- Front pane in a toy quadcopter's nose. It hides a camera and an infrared receiver and must spoil neither.
- Datum: middle of the seat's floor, with "up" along its long axis.
- Seat: upright, round-ended, 8.1 x 15.9 mm, 1.2 mm deep; the pane is glued in and should end flush with the nose.
- Relief for the gate's vestige: sunk 0.6 mm into the seat's floor, 1.8 mm wide and 2.0 mm high, at the right edge seen from the front, halfway up.
- Camera lens: 3.9 mm up, 3.8 mm across; its tip stands 0.65 mm in front of the seat's floor. It needs clear visible light and a wide view.
- Infrared receiver: 3.9 mm down, 3.4 mm across, ending just behind the floor; it works at 940 nm.
- Handled by children, bumped in crashes.
- 200,000 a year.

The two neighbours want opposite things. The receiver can look through a dark pane if the pigment passes 940 nm, but the camera cannot. So I mould the pane in dark polycarbonate, which is tough and comes in infrared-passing grades, and leave an opening for the lens alone.

That opening is a cone, 3.95 mm at the back, close round the 3.8 mm lens, and about 4.5 mm at the front, so that the rim keeps out of the picture. The lens tip ends 0.55 mm behind the front face, where the pane shields it from knocks.

The outline is 8.0 x 15.8 mm, 0.05 mm a side inside its seat, and 1.2 mm thick to lie flush. One degree of draft narrows it toward the front. A recess 0.1 mm deep marks the receiver's place.

The gate, 1.2 mm wide, laps 1.2 mm onto the back at the right edge seen from the front, so that its vestige lies in the seat's relief and the pane still sits flat. The outline has play and grips nothing: glue on the seat's floor holds the pane, kept clear of lens and receiver.

The model, in CadQuery:

```python
"""Camera window. Lies on z = 0 with the lens opening toward +y."""

from math import radians, tan
import cadquery as cq

DRAFT = 1.0
NOSE_Z = 17.5
PANE_W, PANE_H, PANE_T = 8.0, 15.8, 1.2
CAMERA_Z, LENS_D, EYE_Z, EYE_D = 21.4, 3.8, 13.6, 3.4


def turned(*points):
    """A solid of revolution about z from (r, z) corners."""
    return cq.Workplane("XZ").polyline(points).close().revolve(360, (0, 0, 0), (0, 1, 0))


def peg(d, z0, z1, at, draft):
    """A round boss or core pin, d across at z0, that narrows toward z1."""
    tip = d - 2 * abs(z1 - z0) * tan(radians(draft))
    return turned((0, z0), (d / 2, z0), (tip / 2, z1), (0, z1)).translate((*at, 0))


pane = (
    cq.Workplane("XY")
    .slot2D(PANE_H, PANE_W, 90)
    .extrude(PANE_T, taper=DRAFT)
    .cut(peg(LENS_D + 0.8, PANE_T + 0.1, -0.1, (0, CAMERA_Z - NOSE_Z), 14))
    .cut(peg(EYE_D + 0.4, PANE_T + 0.1, PANE_T - 0.1, (0, EYE_Z - NOSE_Z), 45))
)

result = pane
```
